- Guard over and around a robot mower's blade. Grass must get in from all sides; a finger 8 mm thick must not.
- Datum: lower face of the motor cup, z = 0, on the blade's axis, in mm.
- Cup: 74 across at this face, with four screw pads at 31 radius, 90 degrees apart, the first pointing forward.
- Blade: 250 across, cutting edge at z -21. Its hub, 50 across, is already fitted when the shield goes on.
- At the highest cut the tub's floor has a rim at z 0, from 38.4 to 42.5 radius.
- A 10 mm hexagon head at 50 radius, straight ahead, is turned with a socket key from below.
- Ahead, the caster swings to within 141 of the axis.
- Stones at 37 m/s, wet grass, cleaning with a brush.
- 4,000 a year.

The guard must stay lower than the blade at every cutting height, so it hangs on the cup and moves with it. Its skirt is 133 mm in radius and ends at z -25, 4 mm below the cutting edge. The blade's tips pass about 5.2 mm inside it.

Sixty slots make the skirt a comb. Each is 7 mm wide at the mouth and narrows upward, so grass stands up into the blade and an 8 mm finger stays out.

Close to the cup the dish falls 5 mm between 36 and 48 mm radius. That leaves about 1 mm to the tub's rim at the highest cut. The middle opening is 52.4 mm, so the shield passes over the hub, and a hole of about 17.5 mm lets the socket key through.

PP with 30% glass sheds wet grass and is stiff enough at 2.5 mm. It is injection moulded, with every slot open downward and no slides. Stone throw is to be tested.

The part in FreeCAD (millimetres):

```python
"""Blade shield."""

import math

import FreeCAD as App
import Part
from FreeCAD import Vector

CLEAR = {2.9: 3.2, 3.5: 3.9, 4: 4.5, 4.2: 4.6, 5: 5.5, 6: 6.6}
CUP_ABOVE_EDGE = 21
LEADSCREW_R = 50
LEADSCREW_HEX = 10
SHIELD_SCREW_R = 31
SHIELD_R, SHIELD_WALL, SHIELD_RIM = 133, 2.5, CUP_ABOVE_EDGE + 4  # the skirt reaches 4 mm below the cutting edge
SHIELD_CONE = (36, 48)  # it falls away from the cup between these radii, and stays clear of the tub at the highest cut
SHIELD_TEETH, SHIELD_SLOT, SHIELD_SLOT_TOP = 60, 7, 14  # its slots pass grass, but no finger
HUB_FLANGE_D = 50

ORIGIN, AXIS = Vector(0, 0, 0), Vector(0, 0, 1)


def tan(degrees):
    return math.tan(math.radians(degrees))


def outline(points, radius, rounded):
    """A closed wire through the points, with an arc at each corner that rounded(point) picks."""
    corners = []
    for i, p in enumerate(points):
        if not rounded(p):
            corners.append((p, None, p))
            continue
        u = (points[i - 1] - p).normalize()
        v = (points[(i + 1) % len(points)] - p).normalize()
        half = u.getAngle(v) / 2
        reach = radius / math.tan(half)
        middle = p + (u + v).normalize() * (radius / math.sin(half) - radius)
        corners.append((p + u * reach, middle, p + v * reach))
    edges = []
    for i, (start, middle, end) in enumerate(corners):
        edges.append(Part.LineSegment(corners[i - 1][2], start).toShape())
        if middle is not None:
            edges.append(Part.Arc(start, middle, end).toShape())
    return Part.Wire(edges)


def shield_slots():
    x0, x1, y = SHIELD_R - 6, SHIELD_R + 3, SHIELD_SLOT / 2
    ends = []
    for z, d in ((-SHIELD_RIM, 0), (-SHIELD_SLOT_TOP, (SHIELD_RIM - SHIELD_SLOT_TOP) * tan(3.5))):
        ends.append(Part.makePolygon([
            Vector(x0 + d, -y + d, z),
            Vector(x1 - d, -y + d, z),
            Vector(x1 - d, y - d, z),
            Vector(x0 + d, y - d, z),
            Vector(x0 + d, -y + d, z),
        ]))
    slot = Part.makeLoft(ends, True, True)
    return [slot.rotated(ORIGIN, AXIS, (i + 0.5) * 360 / SHIELD_TEETH) for i in range(SHIELD_TEETH)]


def shield_key_hole():
    """The socket key reaches the height screw through it."""
    r = (LEADSCREW_HEX + 7) / 2
    return Part.makeCone(r, r + 11 * tan(3.5), 11, Vector(LEADSCREW_R, 0, -10))


def make_blade_shield():
    """A dish with a comb all round the blade; z = 0 at the cup's lower edge."""
    t, hole, (seat, foot) = SHIELD_WALL, HUB_FLANGE_D / 2 + 1.2, SHIELD_CONE
    points = [Vector(x, 0, z) for x, z in (
        (hole, 0),
        (hole, -t),
        (seat - 0.5, -t),
        (foot - 0.5, -5 - t),
        (SHIELD_R - t - 0.8, -7 - t),
        (SHIELD_R - t, -SHIELD_RIM),
        (SHIELD_R, -SHIELD_RIM),
        (SHIELD_R - 0.3, -7),
        (foot, -5),
        (seat, 0),
    )]
    section = outline(points, 3, lambda p: p.x > SHIELD_SCREW_R and p.z > -SHIELD_SLOT_TOP)
    shield = Part.Face(section).revolve(ORIGIN, AXIS, 360)
    shield = shield.cut(shield_slots())
    screw = Part.makeCylinder(CLEAR[3.5] / 2, t + 2, Vector(SHIELD_SCREW_R, 0, -t - 1))
    shield = shield.cut([screw.rotated(ORIGIN, AXIS, angle) for angle in (0, 90, 180, 270)])
    return shield.cut(shield_key_hole())


result = make_blade_shield()
Part.show(result)
```
